For a small gearbox, 5 a year, I need the shaft between motor stage and output stage. Measure along it from the case's parting plane.

It runs in two 5 x 11 x 5 ball bearings, from -11 to -16 and from 18 to 23. A slipper clutch with a 6 mm bore and two flats 5.04 apart sits between 0 and 18 and brings in 1.35 N m. From there the drive goes to a module 0.7 gear beside the clutch, between -10.5 and -0.5, at 13.65 mm centres; this shaft's gear has 14 teeth and the mate 25. A brake's disc, bore 5 mm with flats 4.04 apart, floats on the shaft between -20 and -27 and holds 0.62 N m. Speed is up to 4000 rpm, in grease. Closing the case must not load the bearings endways.

A 14-tooth gear of module 0.7 is only 8 mm across at its roots. Bored for a 6 mm shaft, it would keep 1 mm of metal under the teeth. So I hob the teeth into the shaft itself, turned from 42CrMo4 and hardened to 50 HRC.

The teeth run from -10.5 to 0 and their end is the clutch's shoulder. The clutch slides onto a 5.98 mm seat, and the 5 mm journals lie outside it. These three seats are ground after hardening.

Flats drive both bought hubs. I mill them 4.85 and 3.85 mm across, 0.15 under nominal, so that they always enter. At the clutch's flats 1.35 N m gives roughly 16 × 1350 / (π × 4.85³) = 60 MPa of shear, which is little for this steel.

The front shoulder stands at -10.8, 0.2 mm short of its bearing. That is the end play which keeps the closed case from squeezing the balls.

The model, in CadQuery:

```python
"""Lay shaft."""

import math
import cadquery as cq

END_PLAY = 0.2                         # at one shoulder of a pair of ball bearings, so that closing a case or tightening a nut never loads the balls
FLAT_PLAY = 0.15                       # milled flats lie so far under the nominal width of a bought hub's bore
SECOND = dict(module=0.7, pinion=14, idler=25, wheel=44)        # teeth of this shaft, of its mate and of the output gear after that
BOX_HALF = 18
BOX_ROOM = 11
BOX_STEP = 7
SLIP_ROOM = BOX_ROOM + BOX_STEP
BRAKE_FLATS = 4
BRAKE_HUB = (2, 9)
SLIP_FLATS = 5
BACKLASH = 0.06


def polar(r, angle):
    return r * math.cos(angle), r * math.sin(angle)


def flank(module, teeth, radius, backlash):
    """Half the angle that an involute tooth takes up at a radius."""
    pitch, angle = module * teeth / 2, math.radians(20)
    involute = lambda a: math.tan(a) - a
    thick = module * math.pi / 2 - backlash
    return thick / 2 / pitch + involute(angle) - involute(math.acos(min(pitch * math.cos(angle) / radius, 1)))


def tooth(module, teeth, start, end, backlash=BACKLASH):
    """One tooth on +x, reaching a little below its root."""
    pitch = module * teeth / 2
    root, tip = pitch - module * 1.25, pitch + module
    base = max(root, pitch * math.cos(math.radians(20)))
    side = [polar(r, flank(module, teeth, r, backlash)) for r in (base, (base + tip) / 2, tip)]
    foot = polar(root - 0.3 * module, flank(module, teeth, base, backlash))
    other = lambda p: (p[0], -p[1])
    return (
        cq.Workplane("XY", origin=(0, 0, start))
        .moveTo(*foot)
        .lineTo(*side[0])
        .threePointArc(side[1], side[2])
        .threePointArc((tip, 0), other(side[2]))
        .threePointArc(other(side[1]), other(side[0]))
        .lineTo(*other(foot))
        .close()
        .extrude(end - start)
    )


GEAR_BORE = 6
LAY_TEETH = (-10.5, 0)
LAY_END = -BOX_HALF - BRAKE_HUB[1]
HUB_SEAT_D = GEAR_BORE - 0.02
FREE_SHOULDER = BOX_ROOM - END_PLAY       # from the parting plane to the front shoulder
ROOT_RADIUS = SECOND["module"] * (SECOND["pinion"] / 2 - 1.25)
LAY_SHAFT = [
    (0, LAY_END),
    (2.5 - 0.3, LAY_END),
    (2.5, LAY_END + 0.3),
    (2.5, -FREE_SHOULDER),
    (3.3, -FREE_SHOULDER),
    (3.3, LAY_TEETH[0]),
    (ROOT_RADIUS, LAY_TEETH[0]),
    (ROOT_RADIUS, LAY_TEETH[1]),
    (HUB_SEAT_D / 2, LAY_TEETH[1]),
    (HUB_SEAT_D / 2, SLIP_ROOM - 0.15),
    (HUB_SEAT_D / 2 - 0.15, SLIP_ROOM),
    (2.5, SLIP_ROOM),
    (2.5, SLIP_ROOM + 5 - 0.3),
    (2.5 - 0.3, SLIP_ROOM + 5),
    (0, SLIP_ROOM + 5),
]
LAY_FLATS = {BRAKE_FLATS - FLAT_PLAY: (LAY_END, 0.5 - BOX_HALF - BRAKE_HUB[0]), SLIP_FLATS - FLAT_PLAY: (LAY_TEETH[1], SLIP_ROOM)}

shaft = cq.Workplane("XZ").polyline(LAY_SHAFT).close().revolve(360, (0, 0, 0), (0, 1, 0))

# pinion, with a gap on +x
pinion_tooth = tooth(SECOND["module"], SECOND["pinion"], *LAY_TEETH)
for i in range(SECOND["pinion"]):
    shaft = shaft.union(pinion_tooth.rotate((0, 0, 0), (0, 0, 1), (i + 0.5) * 360 / SECOND["pinion"]))

# pairs of flats, which face x
for across, (start, end) in LAY_FLATS.items():
    x = (across + GEAR_BORE) / 2
    flats = (
        cq.Workplane("XY", origin=(0, 0, start))
        .pushPoints([(-x, 0), (x, 0)])
        .rect(GEAR_BORE, 2 * GEAR_BORE)
        .extrude(end - start)
    )
    shaft = shaft.cut(flats)

result = shaft
```
